This wheel takes a servo's second reduction, 49 to 11, and has to get round a fixed pedestal on its own axis. Zero height is the pedestal's top.

- Pedestal: 3.8 mm across down to -2.7, up to 6.4 from there to -4.3.
- Driver: 11 teeth, module 0.3, 20 degrees, shift +0.4, 9.2 mm away, from -4.3 to -2.0. Another wheel turns just below -4.3.
- On the driver's axis a 6.3 mm pinion spans -2.0 to 2.1, and a 14.5 mm wheel starts at 2.1.
- Our wheel carries a steel pinion whose spigot, 4.53 mm across with toothed sides, runs on the pedestal from 0 up to a shoulder at 1.8.

Torque is 0.073 N m at stall, speed 690 rpm, greased. Slop must stay small. 100,000 a year.

The teeth have to sit low, beside the pedestal, while the steel pinion sits on top of it. So the wheel is a cup: a toothed rim at the bottom, a hollow hub over the pedestal, and a roof that holds the pinion.

The hollow is 7.4 mm, about 0.5 mm clear of the pedestal all round. The hub is 9.4 mm outside, which leaves a 1 mm wall and stays well clear of the neighbouring pinion. The roof is 1.7 mm thick with a 4.5 mm bore, a 0.03 mm press, and the spigot stands 0.1 mm proud to run on the pedestal.

The rim has 49 teeth with a shift of +0.3, which together with the driver's +0.4 opens the standard 9.0 mm centres to 9.2. It is 1.5 mm wide for 0.073 N m / 7.35 mm = 10 N, easy for brass.

Hollow, bore and rim are turned in one chucking, so they run true to each other; then the teeth are hobbed, thinned by 0.04 mm.

CAD program (CadQuery, mm):

```python
"""Second wheel. z = 0 is the rim's lower face, 3.8 below the pedestal's top."""

import math
import cadquery as cq

LEAD_IN = 0.3
PRESSURE_ANGLE = 20
FAST_BACKLASH = 0.04
MODULE, TEETH, SHIFT = 0.3, 49, 0.3
EDGE = 0.1
WHEEL_2_T = 1.5
WHEEL_2_BORE = 4.5
HUB_2_D, HUB_2_H, HUB_2_ROOM_D, HUB_2_ROOF = 9.4, 5.6, 7.4, 1.7

tip_d = MODULE * (TEETH + 2 + 2 * SHIFT)
root_d = MODULE * (TEETH - 2.5 + 2 * SHIFT)


def polar(radius, radians):
    return radius * math.cos(radians), radius * math.sin(radians)


def tooth_gaps(thickness):
    """The gaps between involute teeth; one tooth points along +x."""
    pressure = math.radians(PRESSURE_ANGLE)
    base = MODULE * TEETH * math.cos(pressure) / 2
    root, outer = root_d / 2, tip_d / 2 + 0.05 * MODULE
    tooth = (math.pi / 2 + 2 * SHIFT * math.tan(pressure) - FAST_BACKLASH / MODULE) / TEETH

    def flank(radius, side):
        slope = math.acos(base / radius)
        half_tooth = tooth + math.tan(pressure) - pressure - math.tan(slope) + slope
        return polar(radius, side * (math.pi / TEETH - half_tooth))

    middle = root + 0.4 * (outer - root)
    gap = (
        cq.Workplane("XY")
        .moveTo(*flank(root, -1))
        .threePointArc(flank(middle, -1), flank(outer, -1))
        .lineTo(outer + MODULE, 0)
        .lineTo(*flank(outer, 1))
        .threePointArc(flank(middle, 1), flank(root, 1))
        .close()
        .extrude(thickness)
        .val()
    )
    return (
        cq.Workplane("XY")
        .polarArray(0, 180 / TEETH, 360, TEETH)
        .eachpoint(lambda loc: gap.moved(loc), useLocalCoordinates=True)
    )


bore, hub, room, roof = WHEEL_2_BORE / 2, HUB_2_D / 2, HUB_2_ROOM_D / 2, HUB_2_H - HUB_2_ROOF
tip = tip_d / 2

# The half section, as (radius, z)
wheel = (
    cq.Workplane("XZ")
    .polyline([
        (bore, HUB_2_H - EDGE),
        (bore + EDGE, HUB_2_H),
        (hub - LEAD_IN, HUB_2_H),
        (hub, HUB_2_H - LEAD_IN),
        (hub, WHEEL_2_T),
        (tip - EDGE, WHEEL_2_T),
        (tip, WHEEL_2_T - EDGE),
        (tip, EDGE),
        (tip - EDGE, 0),
        (room + EDGE, 0),
        (room, EDGE),
        (room, roof),
        (bore, roof),
    ])
    .close()
    .revolve(360, (0, 0, 0), (0, 1, 0))
    .cut(tooth_gaps(WHEEL_2_T))
)

result = wheel
```
